In each finger of a posable display hand, one flat link joins the root segment to the middle segment and serves as half of the hinge. Millimetres from the hinge axis.

- Outer side: turns 0 to 90° in a slot 3.2 wide that ends 8 to 8.5 ahead of the axis. A stop lug crosses the slot from 3.74 ahead, between 2.5 and 5.5 toward the palm. It must land on this part when the finger is straight, and pass freely as it bends.
- Axle: a 4.1 bush. Its collar presses on one face with 39 N, and the other face rubs on plastic.
- Inner side: fixed in a plastic seat 3.15 wide, ending 20 behind the axis, 9.94 high at its floor and opening 0.6° a side.
- Load: 20 N at the fingertip, 67.5 out, pushed against the stop.
- Dry indoor use, posed daily; 20,000 a year.

The push gives 20 × 67.5 = 1,350 N mm. The stop step touches the lug over about 3.5 × 3 mm, 5.5 mm from the axis, so it takes 245 N at 23 MPa. The weakest section lies 5.8 mm behind the axis, where the lug's path leaves 8.5 mm of height: 20 × 73.3 / (3 × 8.5² / 6) = 41 MPa. Aluminium 6061-T6 carries that with ease, and at 20,000 a year a flat profile is a stamping from 3 mm strip.

The head has a radius of 7.7 mm, which clears the slot's end by at least 0.3. On the palm side it is cut back to a waist of 4.2 mm radius, so the lug can swing round it by 90°.

The axle hole is reamed to 4.2 mm for a loose running fit, with 0.1 mm of play on the bush, and countersunk on both sides. The shank tapers with its seat and has rounded corners to lead it in. It is bonded, and a 3 mm hole lets the adhesive key through. Tumbling smooths the faces that rub.

The part in CadQuery (millimetres):

```python
"""Middle tongue."""

import math
import cadquery as cq

TONGUE_T, TONGUE_CORNER = 3, 1.5
HEAD, WAIST, BAND, HEIGHT, SHANK, HOLE = 7.7, 4.2, 2.5, 10, 20, 15
KEY_HOLE = 3  # the other shanks are bonded in their seats, and the adhesive keys through this hole
AXLE_HOLE = 4.2
AXLE_CHAMFER = 0.2
LUG_H, LUG_PLAY = 3, 0.3  # the stop of the straight joint bridges the slot
CORE_DRAFT = 0.6


def tan(degrees):
    return math.tan(math.radians(degrees))


def lug_start():
    """How far ahead of the pivot the stop lug begins: its corner just clears the tongue's waist."""
    return math.sqrt((WAIST + LUG_PLAY) ** 2 - BAND**2)


def edge(x, way):
    """A point on the shank's edge. It has its full height at the head's edge, and tapers with the draft of its seat."""
    return x, way * (HEIGHT / 2 + (x + HEAD) * tan(CORE_DRAFT))


def axle_hole():
    """Through a tongue whose middle lies in the plane."""
    r, face = AXLE_HOLE / 2, TONGUE_T / 2
    half = [(r, face - AXLE_CHAMFER), (r + AXLE_CHAMFER, face), (0, face)]
    return (
        cq.Workplane("XZ")
        .polyline([*half, *((x, -z) for x, z in half[::-1])])
        .close()
        .revolve(360, (0, 0), (0, 1))
    )


# the room that the stop lug sweeps: from the step that it meets when straight, round the waist, to where it lies when bent
rear, under = lug_start() - LUG_PLAY, BAND + LUG_H + LUG_PLAY

head = (
    cq.Workplane("XY")
    .moveTo(0, -BAND)
    .lineTo(math.sqrt(HEAD**2 - BAND**2), -BAND)
    .threePointArc((0, HEAD), (-HEAD, 0))
    .lineTo(0, 0)
    .close()
    .extrude(TONGUE_T / 2, both=True)
)

shank = (
    cq.Workplane("XY")
    .polyline([
        edge(0, 1),
        edge(-SHANK, 1),
        edge(-SHANK, -1),
        edge(-under, -1),
        (-under, -rear),
        (0, -rear),
    ])
    .close()
    .extrude(TONGUE_T / 2, both=True)
    .edges("|Z and <X")
    .fillet(TONGUE_CORNER)  # lead-in
)

waist = cq.Workplane("XY").circle(WAIST).extrude(TONGUE_T / 2, both=True)
key_hole = cq.Workplane("XY").center(-HOLE, 0).circle(KEY_HOLE / 2).extrude(TONGUE_T, both=True)

result = head.union(shank).union(waist).cut(key_hole).cut(axle_hole())
```
